Design the piston of a double-acting gripper cylinder with a 56 mm bore, 3 to 7 bar and a 6 mm stroke, for 500 grippers a year. Heights z count from its underside: the cylinder leaves 14 mm between the roof and a 30 mm stop pad below, and air feeds in the wall lie beside z 5 to 7 at the top of the stroke and up to z 1.5 at the bottom, where no seal may cross them. A 19.9 mm steel rod comes from above and is fixed by an M6 × 16 countersunk screw from below, whose hole must not leak; the rod can tip enough to shift the piston 0.1 mm sideways, and a brittle ring magnet, 54 × 48 × 2 mm, has to ride on top for the switches.

The 14 mm room less the 6 mm stroke gives a piston 8 mm thick. I turn it from 7075-T6 and hard anodise it. At 55.5 mm across it stays clear of the bore even when the rod tips, and only its seal touches.

The seal groove runs from z 1.8 to 4.4, between the two feeds. Its 52.6 mm floor squeezes a 2 mm O-ring by 15%.

A flat top would lie on the roof and shut the air out. So only a 30 mm pad touches, 0.4 mm proud, and the air reaches 1,756 mm² round it: 527 N at 3 bar to start the stroke.

The magnet sits on a step 2.4 mm below the pad, round a 47.4 mm shoulder that leaves a 0.3 mm gap for elastic adhesive. The rod enters a 20 mm seat, 2 mm deep, and a small O-ring under its end seals the screw hole.

The part in build123d (millimetres):

```python
"""Piston. A disc with a seal groove, a step for the magnet, a stop pad and seats for the rod and the hub seal"""

from build123d import *

BREAK, LEAD_IN = 0.3, 0.5  # edge breaks, and chamfers that guide a piece in
BORE = 56
ROD_BORE = 20  # the bore that guides the rod above the piston; the rod's seat in the piston has the same diameter
PISTON_D, PISTON_H, PISTON_SEAT = BORE - 0.5, 8, 2
PISTON_GROOVE_D = 52.6
PISTON_GROOVE_Z = 1.8
PISTON_GROOVE_W = 2.6
PISTON_RELIEF = 0.4  # round its stop pad, so that the closing air reaches its face while it lies on the roof
MAGNET_ID = 48
MAGNET_STEP = 2.4
GLUE_GAP = 0.6
PISTON_HOLE, PISTON_SINK = 6.6, 13.6  # for an M6 countersunk screw, ISO 10642, tightened to 8 N m
HUB_SEAT_D = 9.8
HUB_SEAT_DEPTH = 1.15
PAD_D = 30


def facing(point, normal):
    return Plane(origin=point, z_dir=normal)


face_z, step_z, step_r, r = PISTON_H - PISTON_RELIEF, PISTON_H - MAGNET_STEP, (MAGNET_ID - GLUE_GAP) / 2, PISTON_D / 2
groove_top, seat_r, seat_z = PISTON_GROOVE_Z + PISTON_GROOVE_W, ROD_BORE / 2, PISTON_H - PISTON_SEAT
with BuildPart() as piston:
    with BuildSketch(Plane.XZ):
        Polygon((0, 0), (r - LEAD_IN, 0), (r, LEAD_IN), (r, PISTON_GROOVE_Z), (PISTON_GROOVE_D / 2, PISTON_GROOVE_Z),
                (PISTON_GROOVE_D / 2, groove_top), (r, groove_top), (r, step_z - LEAD_IN), (r - LEAD_IN, step_z),
                (step_r, step_z), (step_r, face_z - BREAK), (step_r - BREAK, face_z), (PAD_D / 2, face_z), (PAD_D / 2, PISTON_H),
                (seat_r + BREAK, PISTON_H), (seat_r, PISTON_H - BREAK), (seat_r, seat_z), (0, seat_z), align=None)
    revolve(axis=Axis.Z)
    with Locations((0, 0, seat_z)):
        Hole(HUB_SEAT_D / 2, HUB_SEAT_DEPTH)
    with Locations(facing((0, 0, 0), (0, 0, -1))):
        CounterSinkHole(PISTON_HOLE / 2, PISTON_SINK / 2, None, 90)

result = piston.part
```
